Design the rail that runs along each side of a small tracked robot's deck. Users clamp aerials and accessories to it anywhere along its length, without drilling.

- Datum: the deck's top face, the rail's own centre line, and y = 0 at the robot's middle, positive rearward.
- Deck: aluminium, 9.5 mm thick, with M5 threads on the centre line at y = -260, 10 and 270.
- Accessories: M5 slot nuts, 13 wide and 4 thick, whose screws pass a mouth of about 6.5 mm. They are fitted at the side.
- Front end: closed by a thin plate on one central M6 screw.
- Room: y = -305 to 333, 13.5 mm inboard of the centre line. Outboard, a moving track runs at 26.5 mm, and a 9.5 mm thick aerial post must still fit in between.
- Load: a 50 N snag at the top of an aerial, 350 mm above the deck.
- Outdoor use; 120 a year.

Clamping anywhere along the length calls for a continuous slot, and standard one-inch T-slot profile in 6063 has one on every face. It is bought as bar, so the work is sawing, drilling and tapping.

At 25.4 mm square it reaches 12.7 mm either side of the centre line. With the aerial post outside it, 4.3 mm remain to the track. The length is 612 mm, from y = -280 to 332.

Three M5 × 25 screws go down through the 9 mm core. Their heads sit in counterbores 8.2 deep, 3.2 below the top. They block the top slot at those three places, but the side slots run through. The screws reach 7.8 mm into the deck.

The snag makes 50 × 0.35 = 17.5 N m. The profile's corners are rounded by 1.5 mm, so the rail tips about a line 11.2 mm from its screws, and this pulls 1.6 kN on the nearest screw. The profile's 5 mm core hole is the tapping size for the end plate's M6.

The model, in FreeCAD:

```python
"""Deck rail."""

import FreeCAD as App
import Part
from FreeCAD import Vector

NY = Vector(0, -1, 0)
PZ = Vector(0, 0, 1)
SHEET_3 = 3.04
PITCH = {2.5: 0.45, 3: 0.5, 4: 0.7, 5: 0.8, 6: 1, 8: 1.25, 12: 1.75}  # ISO 261 coarse
CLEARANCE = {2.5: 2.9, 3: 3.4, 4: 4.5, 5: 5.5, 6: 6.6, 8: 9, 12: 13}  # ISO 273
CAP_HEAD = {2.5: 4.5, 3: 5.5, 4: 7, 5: 8.5, 6: 10, 8: 13}  # ISO 4762


class Screws:
    """Screws of one size. Their heads lie toward `way`, `sink` below the points."""

    def __init__(self, size, way, points, sink=0):
        self.d, self.length = map(float, size.split(" M")[1].split("x"))
        self.way = way
        self.points = points
        self.sink = sink
        self.seats = [p - way * sink for p in points]

    def clear(self):
        """Clearance holes, with their counterbores."""
        holes = drill(CLEARANCE[self.d], self.length, self.way, *self.seats)
        bores = drill(CAP_HEAD[self.d] + 1, self.sink, self.way, *self.points)
        for bore, p in zip(bores, self.points):
            bore.rotate(p, self.way, 90)  # keeps the seam in the open slot
        return holes + bores

    def tap(self):
        """Tapped holes, four pitches deeper than the screws reach."""
        return drill(self.d, self.length + 4 * PITCH[self.d], self.way, *self.seats)


def drill(d, depth, way, *points):
    """Holes into a face that looks along `way`."""
    return [Part.makeCylinder(d / 2, depth, p, way * -1) for p in points]


RAIL = 25.4
RAIL_START = -280
RAIL_END = 332
RAIL_SLOT = 6.5
RAIL_CORE = 9
RAIL_SCREWS = Screws("ISO4762 M5x25", PZ, [Vector(0, y, RAIL) for y in (-260, 10, 270)], (RAIL - RAIL_CORE) / 2)
RAIL_CAP_SCREW = Screws("ISO7380 M6x16", NY, [Vector(0, RAIL_START - SHEET_3, RAIL / 2)])

half, core, lip = RAIL / 2, RAIL_CORE / 2, RAIL / 2 - 2.2
length = RAIL_END - RAIL_START
centre = Vector(0, RAIL_START, RAIL / 2)

rail = Part.makeBox(RAIL, length, RAIL, Vector(-half, RAIL_START, 0))
rail = rail.makeFillet(1.5, [e for e in rail.Edges if e.Length > RAIL + 1])

corners = [(core, -2.8), (lip - 1.5, -7.2), (lip, -7.2), (lip, -RAIL_SLOT / 2), (half, -RAIL_SLOT / 2), (half, RAIL_SLOT / 2),
           (lip, RAIL_SLOT / 2), (lip, 7.2), (lip - 1.5, 7.2), (core, 2.8)]
points = [centre + Vector(x, 0, z) for x, z in corners]
slot = Part.Face(Part.makePolygon(points + points[:1])).extrude(Vector(0, length, 0))
slots = [slot.rotated(centre, Vector(0, 1, 0), angle) for angle in (0, 90, 180, 270)]
bore = Part.makeCylinder(2.5, length, centre, Vector(0, 1, 0))
rail = rail.cut(slots + [bore])

rail = rail.cut(RAIL_SCREWS.clear())
rail = rail.cut(RAIL_CAP_SCREW.tap())

result = rail.removeSplitter()
Part.show(result)
```
